This is the handle with which an operator sets a pump's vacuum, by up to six turns. Room air for the valve flows in round it. Datum: the shoulder on the valve's spindle, with the knob screwed right in.
- Spindle: shoulder 17 mm across; beyond it a peg, 14 mm round with flats 10 mm apart, 6 mm long, with an M4 thread in its end.
- Valve body behind the shoulder: a barrel 36 mm across begins at 9.5 mm, a hexagon 41 mm across flats at 47.5 mm. Neither may be touched.
- The pump's hood surrounds the part with a hole 53.4 mm across, 42.5 to 45.5 mm behind the shoulder.
- The spindle's air holes lie 11 mm behind the shoulder. Shield them from falling dust, but leave at least 110 mm² open for air.
- A printed disc, 36 mm across and 0.3 mm thick, hides the screw.
- Torque by hand: an estimated 0.5 N m. The spindle gets hot.
- 3,000 a year.

A long, hollow cap shields the air holes and still lets air in from behind. It is moulded in PA6-GF30, which stays firm on a hot spindle, with walls of about 2.5 mm.

The rim is 50 mm across. In the hood's 53.4 mm hole that leaves a ring of about 270 mm², more than twice what the valve needs. At this diameter, 0.5 N m takes only 10 N from each of two opposite fingers. The skirt reaches 46 mm behind the shoulder and stops 1.5 mm short of the hexagon when screwed right in. Inside, it is at least 43 mm wide along the 36 mm barrel, so air passes there freely too.

A central boss rests on the spindle's shoulder. Its socket has flats 10.25 mm apart, so the flats carry the torque and the M4 screw only holds the knob on. The screw's head sinks into a well, under a shallow recess for the printed disc.

The outside narrows toward the front, which also frees it from the mould.

CAD program (OpenSCAD, mm):

```openscad
// Knob. The spindle's shoulder, the brief's datum, lies at z = 62 (KNOB_SEAT); z runs forward, toward the operator.

$fn = 96;

LABEL_T = 0.3;
KNOB_SEAT = 62;
PEG_D = 14;
PEG_AF = 10;
PEG_TOP = 68;
KNOB_D = 50;
KNOB_WAIST_D = 48;
KNOB_FACE_D = 40;
KNOB_RIM = 16;
KNOB_WAIST = 58;
KNOB_TOP = 76;
KNOB_WALL = 2.5;
CAP_D = 36;
FACE_FILLET = 1.5;
eps = 0.01;

// A solid of revolution through corners [diameter, z].
module turned(profile) {
    rotate_extrude()
        polygon([for (p = profile) [p[0] / 2, p[1]]]);
}

module knob_skin() {
    well = PEG_TOP + 2.5;
    recess = KNOB_TOP - LABEL_T;

    // fillet between the sloping side and the face
    slope = atan2((KNOB_WAIST_D - KNOB_FACE_D) / 2, KNOB_TOP - KNOB_WAIST);
    fillet_d = KNOB_FACE_D - 2 * FACE_FILLET * tan((90 - slope) / 2);
    steps = 16;

    difference() {
        turned(concat(
            [[0, KNOB_RIM], [KNOB_D, KNOB_RIM], [KNOB_WAIST_D, KNOB_WAIST]],
            [for (i = [0 : steps])
                let (a = slope + (90 - slope) * i / steps)
                [fillet_d + 2 * FACE_FILLET * cos(a),
                 KNOB_TOP - FACE_FILLET + FACE_FILLET * sin(a)]],
            [[0, KNOB_TOP]]
        ));
        turned([
            [0, PEG_TOP - eps], [4.4, PEG_TOP - eps], [4.5, well], [8, well],
            [8.3, recess], [CAP_D + 0.4, recess], [CAP_D + 0.5, KNOB_TOP],
            [CAP_D + 0.5, KNOB_TOP + eps], [0, KNOB_TOP + eps]
        ]);
    }
}

// socket for the spindle's flats
module socket() {
    height = PEG_TOP - KNOB_SEAT + eps;
    draft = height * tan(0.6);
    r = PEG_D / 2 + 0.15;
    flat = (PEG_AF + 0.25) / 2;

    translate([0, 0, KNOB_SEAT - eps])
        intersection() {
            cylinder(h = height, r1 = r, r2 = r - draft);
            rotate([90, 0, 90])
                linear_extrude(height = 2 * PEG_D, center = true)
                    polygon([[-flat, 0], [flat, 0], [flat - draft, height], [draft - flat, height]]);
        }
}

module knob_room() {
    wall = 2 * KNOB_WALL;
    roof = KNOB_TOP - LABEL_T - KNOB_WALL;

    turned([
        [0, KNOB_RIM - eps], [KNOB_D - wall, KNOB_RIM - eps], [KNOB_D - wall, KNOB_RIM],
        [KNOB_WAIST_D - wall, KNOB_WAIST - 0.3], [KNOB_FACE_D - wall + 1.2, roof],
        [PEG_D + 4.6, roof], [PEG_D + 4.2, KNOB_SEAT], [0, KNOB_SEAT]
    ]);
    socket();
}

difference() {
    knob_skin();
    knob_room();
}
```
